This arm carries the left drive wheel of a robot vacuum, with its motor and gears, and swings 30 degrees so that the wheel can drop; 60,000 a year. From the axle, on the arm's face toward the wheel (x rearward, y up, z outward), the 70 mm wheel fills z −18 to −1 but is hollow down to −8 round a 12.2 mm hub that ends at −4, and its tyre pushes up with 16 N at z −9.5. A 10 × 19 × 5 ball bearing holds the axle at z −4 to 1. Gears of 19.7, 14.8 and 11.3 mm radius turn at 0, 24 and 42 mm along a line that rises 13 degrees forward, the last two on 2 mm pins, and reach z 13.4; the motor is screwed on at 56 mm, on the wheel's side. A 4 mm pivot pin passes (−52, −5) between walls at z −38.6 and 17.4; a lid at z 13.6 carries its outer end. A spring pulls rearward with 13 N at (−62.2, 33.2, 9), above a roof slot at y 28 to 30 whose ends must stop the swing.

Bearing, gear pins, motor and pivot must keep their distances under load, so one piece of 30% glass-filled nylon holds them all. It is injection moulded as a tray, open outward for the gears and the lid, with a 2 mm floor and walls of about 1.7 mm.

The pivot tube runs inward past the wheel to z −38.3. The pin bears there over the last 4 mm and in the lid at the other end, so the tyre's load falls between the two bearings and does not tip the wheel. Between them the bore is relieved, which also gives the long core its draft.

The ball bearing is pressed into an 18.92 mm seat against a shoulder. A horn, 4 mm thick and 11 wide, rises through the roof slot, takes the spring and meets the slot's ends. Its peg is 3.4 mm thick. The coil pulls 4 mm from the root, so the stress is 13 × 4 / 3.8 = 14 MPa.

Above the horn, the tray's wall leans the other way than elsewhere. The horn hides the wall's outside there from the mould half on the wheel's side, and for the other half a plain wall would lean 0.7 degrees the wrong way from z 5 to 13.6, an undercut of 0.1 mm. So the wall is thickened over the horn's 4 mm, by 0.2 mm at z 5 and running out at the rim, which gives it 0.7 degrees the right way. The sides of this strip spread by 4 degrees, to a width of 5.2 mm at the rim, so that the two mould halves close on each other there without rubbing.

The model, in CadQuery:

```python
"""Left gear arm."""

import math
import cadquery as cq

WALL, THIN, DRAFT = 2.0, 1.8, 0.7
PLAY = 0.2  # running clearance of moulded bores
LIGHT_PRESS = 0.02
BEARING_PRESS = 0.08
PILOT_S = 1.75
COVE = WALL / 2
COVE_S = THIN / 2
SHUT_OFF = 4  # lean of an edge beside which steel shuts on steel
WHEEL_D = 70
AXLE_Z, ARM_X = WHEEL_D / 2, 128
PIVOT = (-52, 30)
SWING = 30
PIVOT_D = 4
TRAIN_TILT, ARM_R, NOSE_R = 13, 22.4, 14.2
STAGES = [(0.8, 12, 48), (0.6, 12, 48), (0.5, 12, 44)]  # module, pinion, wheel, from the axle to the motor: 58.7 to 1
GEAR_PIN = 2
CASE_IN = 13.6
PIN_SEAT = 3.3
ARM_SCREWS = [(16, 16.6), (16, -16.6), (36.5, 13.9), (36.5, -13.9)]  # along and across the train
HORN_R = 42
HORN_T = 4
SPRING_R = 39.5
HORN_PEG_D = 3.4
HOUSING_X = (87.4, 106, 147.4)


def sin(a):
    return math.sin(math.radians(a))


def cos(a):
    return math.cos(math.radians(a))


def tan(a):
    return math.tan(math.radians(a))


def spun(point, angle):
    u, v = point
    return u * cos(angle) - v * sin(angle), u * sin(angle) + v * cos(angle)


def circle_of(r, angles, centre=(0, 0)):
    return [(centre[0] + r * cos(a), centre[1] + r * sin(a)) for a in angles]


def hull(*circles):
    """Tangents and arcs round circles (x, y, r), given anticlockwise."""
    circles = list(circles)
    pairs = list(zip(circles, circles[1:] + circles[:1]))
    ways = [math.degrees(math.atan2(b[1] - a[1], b[0] - a[0]) - math.acos((a[2] - b[2]) / math.dist(a[:2], b[:2]))) for a, b in pairs]
    on = lambda c, a: (c[0] + c[2] * cos(a), c[1] + c[2] * sin(a))
    plan = cq.Workplane("XY").moveTo(*on(circles[0], ways[0]))
    for (a, b), way, after in zip(pairs, ways, ways[1:] + ways[:1]):
        plan = plan.lineTo(*on(b, way)).threePointArc(on(b, way + (after - way) % 360 / 2), on(b, after))
    return plan.close()


def rise(plan, z0, z1, taper=DRAFT, grow=0.0):
    body = plan(grow).extrude(abs(z1 - z0), taper=taper)
    if z1 < z0:
        body = body.mirror("XY")
    return body.translate((0, 0, z0))


def flare(plan, z0, z1, taper=DRAFT):
    """True to its outline at z0, and wider toward z1."""
    return rise(plan, z1, z0, taper, abs(z1 - z0) * tan(taper))


def post(x, y, d, z0, z1, taper=DRAFT):
    profile = [(0, z0), (d / 2, z0), (d / 2 - abs(z1 - z0) * tan(taper), z1), (0, z1)]
    return cq.Workplane("XZ").polyline(profile).close().revolve(360, (0, 0), (0, 1)).translate((x, y, 0))


def rod(x, y, d, z0, z1):
    return post(x, y, d, z0, z1, 0)


def pilot(x, y, d, z0, z1):
    """A deep hole for a screw, open at z0."""
    return post(x, y, d + 0.08, z0, z1, 0.6)


def lead_in(x, y, d, z, way, size):
    """The chamfer of a hole whose mouth lies at z and faces up (1) or down (-1)."""
    return post(x, y, d + 2 * size + 0.2, z + 0.1 * way, z - (size + 0.1) * way, 45)


def spans(stages):
    """How far each shaft of a straight train lies from the output."""
    return [sum(m * (a + b) / 2 for m, a, b in stages[:k]) for k in range(len(stages) + 1)]


HEADING = 180 - TRAIN_TILT
SHAFTS = [spun((s, 0), HEADING) for s in spans(STAGES)]
ARM_PIVOT = (PIVOT[0], PIVOT[1] - AXLE_Z)
HORN_FOOT, HORN_Z = 30.4, 5
MOTOR_SCREWS = 8.5


def arm_plan(grow=0.0):
    return hull((0, 0, ARM_R + grow), (*SHAFTS[3], NOSE_R + grow))


def horn_plan(grow=0.0):
    return cq.Workplane("XY").moveTo(0, (HORN_FOOT + HORN_R) / 2).rect(HORN_T + 2 * grow, HORN_R - HORN_FOOT + 2 * grow)


def on_horn(body):
    return body.rotate((0, 0, 0), (0, 0, 1), SWING / 2).translate((*ARM_PIVOT, 0))


def motor_screws(at, heading, pitch=MOTOR_SCREWS):
    return circle_of(pitch, (heading + 90, heading - 90), at)


screws = [spun(p, HEADING) for p in ARM_SCREWS]

arm = flare(arm_plan, CASE_IN / 2, CASE_IN).union(rise(arm_plan, CASE_IN / 2, 0))
arm = arm.union(post(*ARM_PIVOT, 8.8, CASE_IN, HOUSING_X[0] + 2.3 - ARM_X)).union(post(0, 0, 23, 0.5, -5.3))
arm = arm.union(on_horn(rise(horn_plan, HORN_Z, -6))).union(on_horn(post(0, SPRING_R, HORN_PEG_D, 4, 12)))
# above the horn the outer mould half forms the wall, so it leans the other way
arm = arm.union(on_horn(flare(horn_plan, HORN_Z, CASE_IN, SHUT_OFF)).intersect(rise(arm_plan, HORN_Z, CASE_IN, grow=0.2)))
arm = arm.edges(cq.selectors.BoxSelector((-13, -13, -0.1), (13, 13, 0.1), boundingbox=True)).fillet(COVE)

pocket = rise(arm_plan, CASE_IN + 0.01, WALL, grow=-1.65).faces("<Z").edges().fillet(COVE_S)
arm = arm.cut(pocket)

for x, y in screws:
    arm = arm.union(post(x, y, 4.8, 1, CASE_IN))
arm = arm.union(post(*ARM_PIVOT, 8.4, 1, CASE_IN))
for x, y in SHAFTS[1:3]:
    arm = arm.union(post(x, y, 4.6, 1, PIN_SEAT, 2))

arm = arm.cut(rod(0, 0, 19 - BEARING_PRESS, -4, 3))  # seat of bearing 6800
arm = arm.cut(post(0, 0, 16, -3, -6, 2))
arm = arm.cut(rod(*ARM_PIVOT, PIVOT_D + PLAY, -40, 20))
arm = arm.cut(post(*ARM_PIVOT, 5.5, CASE_IN, HOUSING_X[0] + 6.3 - ARM_X, 0.6))
arm = arm.cut(rod(*SHAFTS[3], 6.6, -1, 3))
for x, y in SHAFTS[1:3]:
    arm = arm.cut(rod(x, y, GEAR_PIN - LIGHT_PRESS, 1, 4))
for x, y in motor_screws(SHAFTS[3], HEADING):
    arm = arm.cut(rod(x, y, 2.8, -1, 3))
for x, y in screws:
    arm = arm.cut(pilot(x, y, PILOT_S, CASE_IN, 5))
arm = arm.cut(lead_in(0, 0, 19 - BEARING_PRESS, WALL, 1, 0.6))
for x, y in SHAFTS[1:3]:
    arm = arm.cut(lead_in(x, y, GEAR_PIN, PIN_SEAT, 1, 0.3))

result = arm
```
